The hub joins a servo's output shaft to the user's lever, outdoors and often wet. 3,000 are needed a year. Heights are in mm above the housing's neck, which is 27 across.

- Shaft: involute spline, 28 teeth, module 0.4, profile shift 0.4, 20 degrees, tips ground to 12.02. Full teeth run from 5.3 to 12.0 and the shaft ends at 12.6, with an M4 thread for an 8 mm long screw.
- Lever: eight M3 screws on a 33 mm circle, around a 24 mm central hole.
- Torque: 37.2 N m at stall, in both directions, with a 372 N side pull.
- No play on the shaft.
- It mustn't rub on the neck.

Play is the main worry, so the hub is a press fit: its spline is size for size on the flanks and 0.02 mm tight at the tips. The M4 screw, through a 2 mm roof, only keeps it there.

Teeth engage over 5.8 mm. With 28 teeth 0.6 mm deep at a mean radius of 5.7 mm, stall makes about 67 N/mm² on the flanks, so 6061-T6 aluminium is enough. It is turned from bar, broached and nickel-plated against the wet. The spline stops under the roof, so a groove 12.4 mm across and 1.5 mm wide at its end gives the broach's chips room.

The lever sits on a 40 mm disc, 4 mm thick, which leaves 2 mm of metal outside each M3 thread. At stall a screw takes at most 37.2 / (8 x 0.0165) + 372 / 8 = 328 N. The 22 mm boss passes through the lever's hole, and the underside clears the neck by 0.6 mm.

The model, in build123d:

```python
"""Hub. z = 0 is its underside, 0.6 above the neck."""

import math
from collections import namedtuple
from build123d import *

LEAD_IN = 0.3  # chamfer of bores and shaft ends
THREAD_LEAD_IN = 0.2
Thread = namedtuple("Thread", "d pitch clearance")
M3 = Thread(3, 0.5, 3.4)
M4 = Thread(4, 0.7, 4.5)
Teeth = namedtuple("Teeth", "module count shift")
PRESSURE_ANGLE = 20
THINNING = 0.03  # off the shaft's spline teeth; the hub's grooves are narrower by as much
FLANK_PLAY = 0.04  # default of spline_hole; the hub's spline has none
HUB_SPLINE = Teeth(0.4, 28, 0.4)
HUB_STUB_D = 12
DISC_D, DISC_T, HUB_BOSS_D, HUB_H = 40, 4, 22, 14
HUB_PCD, HUB_HOLES = 33, 8
HUB_EDGE = 0.4
HUB_ROOF, HUB_PILOT_D, CHIP_ROOM_D, CHIP_ROOM_W = 2, 10.8, 12.4, 1.5


def level(z):
    return Plane.XY.offset(z)


def circles(places, d, z):
    with BuildSketch(level(z)) as sketch:
        with Locations(*places):
            Circle(d / 2)
    return sketch.sketch


def section(points):
    """Half of a round piece's section, from (radius, z) points."""
    with BuildSketch(Plane.XZ) as sketch:
        with BuildLine():
            Polyline(*points, close=True)
        make_face()
    return sketch.sketch


def bore(d, mouth, floor, lead=LEAD_IN, point_d=0):
    """A hole from its chamfered mouth to its floor, which is flat or ends in the point of a drill of point_d."""
    way = math.copysign(1, floor - mouth)
    tip = [(point_d / 2, floor), (0, floor + way * point_d / 2 / math.tan(math.radians(59)))] if point_d else [(0, floor)]
    tip = [p for p in tip if p != (d / 2, floor)]
    with BuildPart() as hole:
        revolve(section([(0, mouth), (d / 2 + lead, mouth), *([(d / 2, mouth + way * lead)] if lead else []), (d / 2, floor), *tip]), Axis.Z)
    return hole.part


def polar(radius, angle):
    return radius * math.cos(angle), radius * math.sin(angle)


def involute(teeth, low, high, thinner):
    """(radius, angle from the tooth's middle) along one flank."""
    alpha, pitch_r = math.radians(PRESSURE_ANGLE), teeth.module * teeth.count / 2
    half = (teeth.module * (math.pi / 2 + 2 * teeth.shift * math.tan(alpha)) - thinner) / (2 * pitch_r) + math.tan(alpha) - alpha
    radii = [low + (high - low) * (k / 4) ** 1.5 for k in range(5)]
    angles = [math.acos(min(1, pitch_r * math.cos(alpha) / r)) for r in radii]
    return [(r, half - math.tan(a) + a) for r, a in zip(radii, angles)]


def toothed(count, curves):
    """An outline of teeth, the first on +X; curves: one flank from root to tip, as arcs through three points each."""
    (root_r, root), (top_r, top), pitch = curves[0][0], curves[-1][-1], 2 * math.pi / count
    edges = []
    for middle in (k * pitch for k in range(count)):
        edges += [Edge.make_three_point_arc(*(polar(r, middle + side * a) for r, a in curve)) for curve in curves for side in (-1, 1)]
        edges.append(Edge.make_three_point_arc(*(polar(top_r, middle + a) for a in (-top, 0, top))))
        edges.append(Edge.make_three_point_arc(*(polar(root_r, middle + a) for a in (root, pitch / 2, pitch - root))))
    face = Face(Wire(edges))
    return face if face.normal_at().Z > 0 else -face


def spline_hole(teeth, pilot_d, major_d, play=FLANK_PLAY):
    return toothed(teeth.count, [involute(teeth, pilot_d / 2, major_d / 2, THINNING - play)[::2]])


def at_height(edges, z):
    return [e for e in edges if abs(e.bounding_box().min.Z - z) < 1e-4 and abs(e.bounding_box().max.Z - z) < 1e-4]


def hub_profile():
    """The hub's outside, from the underside to the top."""
    disc, boss = DISC_D / 2, HUB_BOSS_D / 2
    return [(disc - HUB_EDGE, 0), (disc, HUB_EDGE), (disc, DISC_T - HUB_EDGE), (disc - HUB_EDGE, DISC_T), (boss, DISC_T), (boss, HUB_H - HUB_EDGE), (boss - HUB_EDGE, HUB_H)]


def hub_holes():
    return [polar(HUB_PCD / 2, 2 * math.pi * k / HUB_HOLES) for k in range(HUB_HOLES)]


def hub_spline():
    """Size for size on the flanks and tight at the tips: the hub is pressed on and has no play, and its screw keeps it there."""
    return spline_hole(HUB_SPLINE, HUB_PILOT_D, HUB_STUB_D, play=0)


floor = HUB_H - HUB_ROOF
with BuildPart() as hub:
    revolve(section([(0, 0), *hub_profile(), (0, HUB_H)]), Axis.Z)
    fillet([e for e in at_height(hub.edges(), DISC_T) if e.radius < HUB_PCD / 2], HUB_EDGE)
    add(bore(HUB_PILOT_D - 0.02, 0, floor, lead=3 * LEAD_IN), mode=Mode.SUBTRACT)
    extrude(circles([(0, 0)], CHIP_ROOM_D, floor), -CHIP_ROOM_W, mode=Mode.SUBTRACT)
    extrude(hub_spline(), floor - CHIP_ROOM_W / 2, mode=Mode.SUBTRACT)
    extrude(circles([(0, 0)], M4.clearance, floor), HUB_ROOF, mode=Mode.SUBTRACT)
    with Locations(level(DISC_T)):
        with Locations(*hub_holes()):
            CounterSinkHole(M3.d / 2, M3.d / 2 + THREAD_LEAD_IN, DISC_T, 90)

result = hub.part
```
